Sixteen copper bars of 3 mm diameter, joined by a copper ring at each end, carry the rotor current of a pump's induction motor; the part wanted here holds them, closes the magnetic path and turns the shaft. It fits a 14.02 mm steel shaft seat, and its lower face, the datum, is level with that of a stator of 34.6 mm bore, 30 mm high, with twelve slots. It spins at 48,000 rpm in rough vacuum, where heat leaves only through the thin gas, along the shaft and by radiation, and the rubber-mounted bearings let it move 0.1 mm sideways; 1,000 are needed a year.

Heat is hard to lose here, so iron loss must be small. The stator's teeth pass 12 × 800 = 9,600 times a second, and a solid core would heat at its surface. The core is therefore stacked from stamped 0.2 mm electrical steel, 30 mm high to match the stator.

Its 34 mm outside leaves a 0.3 mm gap. With the bearings at their limit 0.2 mm remains.

The bars lie in closed 3.05 mm holes on a 29 mm circle, which leaves 0.98 mm of steel outside each. At speed a bar presses outward with 0.063 × 0.0145 × 5,027² = 23,000 N/m, or 23 N per mm of length. The steel outside it carries this at 23 / (2 × 0.98) = 12 MPa in shear.

The 14 mm bore is 0.02 mm tight on the shaft. Spin puts 0.83 × 7,650 × 5,027² × (0.017² + 0.2 × 0.007²) = 48 MPa into it and opens it by 14 × 48 / 200,000 = 0.003 mm, so the grip holds.

CAD program (build123d, mm):

```python
"""Cage core."""

from math import cos, radians, sin
from build123d import *

SEAT_D = 14
CORE_L = 30
CAGE_D = 34
BARS = 16
BAR_HOLE = 3.05
BAR_CIRCLE = 29


def polar(r, angle):
    return r * cos(radians(angle)), r * sin(radians(angle))


def circle_of(d, count, start=0):
    return [polar(d / 2, start + 360 * i / count) for i in range(count)]


BAR_HOLES = circle_of(BAR_CIRCLE, BARS)


def ring(outside, inside, height):
    return [(outside, 0), (outside, height)], [(inside, 0), (inside, height)]


DOWN = (Align.CENTER, Align.CENTER, Align.MAX)


def turned(section):
    """A section revolved about Z."""
    points = section[0] + section[1][::-1]
    with BuildPart() as part:
        with BuildSketch(Plane.XZ) as half:
            Polygon(*[(p[0] / 2, p[1]) for p in points], align=None)
            for d, z, size in (p for p in points if len(p) == 3):
                (chamfer if size > 0 else fillet)(half.vertices().sort_by_distance((d / 2, z, 0))[0], abs(size))
        revolve(axis=Axis.Z)
    return part.part


def holes(face, places, d, depth):
    """Sinks holes into the part being built, from a plane that faces out of it."""
    with Locations(face), Locations(*places):
        Cylinder(d / 2, depth, align=DOWN, mode=Mode.SUBTRACT)


def top(z):
    return Plane.XY.offset(z)


with BuildPart() as core:
    add(turned(ring(CAGE_D, SEAT_D, CORE_L)))
    holes(top(CORE_L), BAR_HOLES, BAR_HOLE, CORE_L)

result = core.part
```
